Hydraulic cylinders on a demolition machine swing slowly on steel pins 39.92 mm across, and this part is the renewable bearing between such a pin and the cylinder's steel eye, which is 60 mm wide and bored 50 mm. The worst load is 106 kN, when a locked cylinder holds 21 MPa on an 80 mm bore; dust and water are everywhere, and a grease nipple feeds in through an 8 mm hole at the middle of the eye. Each machine has nine such eyes, so 360 are needed a year.

Slow swinging under high load, with grit about, suits greased phosphor bronze on a steel pin. The bush wears and the pin is spared. It is turned from bar or tube.

It fills the eye's whole 60 mm, so the pressure is 106,000 / (40 × 60) = 44 MPa. A shorter bush would raise that for no gain.

The outside is 50.09 mm, a press fit in the 50 mm bore that keeps it from turning. Pressing closes the bore by about 0.07 mm, so it is turned to 40.07 mm and ends near 40.00, with 0.08 mm of play on the pin. No reaming is needed after fitting.

One 4 mm hole at mid-length lies under the nipple and lets the grease through. The bush must be pressed in with that hole in line. Chamfers of 1 mm on all edges start it straight and spare the pin.

CAD program (OpenSCAD, mm):

```openscad
// Small eye bush.

$fn = 96;

PRESS = 0.09;
BUSH_EASE = 0.07;  // a bush closes by this much as it is pressed in
SMALL_PIN = 40;
BUSH_WALL = 5;
EYE_W = 60;
EDGE = 1;
HOLE_D = 4;

// A ring about Z, its four edges chamfered.
module sleeve(outer, inner, z0, z1, edge) {
    ro = outer / 2;
    ri = inner / 2;
    rotate_extrude()
        polygon([
            [ri + edge, z0], [ro - edge, z0],
            [ro, z0 + edge], [ro, z1 - edge],
            [ro - edge, z1], [ri + edge, z1],
            [ri, z1 - edge], [ri, z0 + edge]
        ]);
}

difference() {
    sleeve(SMALL_PIN + 2 * BUSH_WALL + PRESS, SMALL_PIN + BUSH_EASE, -EYE_W / 2, EYE_W / 2, EDGE);

    // Hole through the +Y wall only
    rotate([-90, 0, 0])
        cylinder(d = HOLE_D, h = SMALL_PIN);
}
```
